The robot's base is a flat 4 mm steel plate. On each side a wheel arm hangs from a pivot under it, and up to 440 N enters the plate there. Two rubber pads under the plate, 71 mm ahead of and behind the pivot, stop the arm's travel. Design the stiffener that runs lengthwise on top of the plate above pivot and pads, and keeps the plate from bending.

Its line lies 71 mm from the robot's centreline, between the battery well, whose edge is at 40, and the brake's opening, which begins at 85. A cross rib, 4 thick and 24 high, crosses it at right angles 25 mm ahead of the pivot; it is slotted from below to a height of 12.1. Keep clear of nuts that begin 96 mm ahead of the pivot. It's a dry interior. 1,000 a year.

A flat bar on edge gives the most stiffness for its width in this narrow lane. At 24 x 4 mm its second moment is 4 x 24³/12 = 4,600 mm⁴, nearly nine times that of a 100 mm strip of the plate. It is as high as the cross rib and laser-cut from the plate's own material, S235, so that it welds on directly.

It is 300 long and runs from 83 ahead of the pivot to 217 behind, over both pads and short of the nuts. The last 60 mm at each end taper to 8 high, so that the stiffness doesn't end abruptly on the plate. Two tabs, 230 apart, drop into slots and place the rib for welding without a fixture.

Where the cross rib passes, a 4.2 mm slot from above leaves 11.9 mm of height. The two halves interlock with 0.2 to spare and are welded together.

The model, in FreeCAD:

```python
"""Side rib, drawn flat, standing on y = 0.

x = 0 is the middle of its length, 67 behind the pivot, and the front is toward -x.
CROSS_RIB_Y and SIDE_RIB_Y are places along the robot, on a scale that has the pivot at -106.
"""

import FreeCAD as App
import Part
from FreeCAD import Vector

SIDES = (1, -1)  # rear, front
FLOOR = 4  # the bottom plate
TAB, TAB_PLAY = (16, 3.5), 0.2  # what is welded on the plate stands in a slot
RIB_H, RIB_TAPER, RIB_TAB_INSET = 24, (60, 8), 35
CROSS_RIB_Y = -131
SIDE_RIB_Y = -39
SIDE_RIB_L = 300


def both(points):
    """Each point and its mirror image in x, the rear ones first."""
    return [(s * x, *rest) for s in SIDES for x, *rest in points]


length = SIDE_RIB_L
halvings = [(CROSS_RIB_Y - SIDE_RIB_Y, RIB_H)]

x, (run, end) = length / 2, RIB_TAPER
half = [(x, 0), (x, end), (x - run, RIB_H)]
outline = [Vector(u, v, 0) for u, v in half + [(-u, v) for u, v in half[::-1]]]
bar = Part.Face(Part.makePolygon(outline + outline[:1])).extrude(Vector(0, 0, FLOOR))

tabs = [
    Part.makeBox(*TAB, FLOOR, Vector(u - TAB[0] / 2, v - TAB[1], 0))
    for u, v in both([(x - RIB_TAB_INSET, 0)])
]
bar = bar.fuse(tabs)

slot_w, slot_h = FLOOR + TAB_PLAY, RIB_H + TAB_PLAY
for u, v in halvings:
    bar = bar.cut(Part.makeBox(slot_w, slot_h, FLOOR, Vector(u - slot_w / 2, v - slot_h / 2, 0)))

result = bar.removeSplitter()
Part.show(result)
```
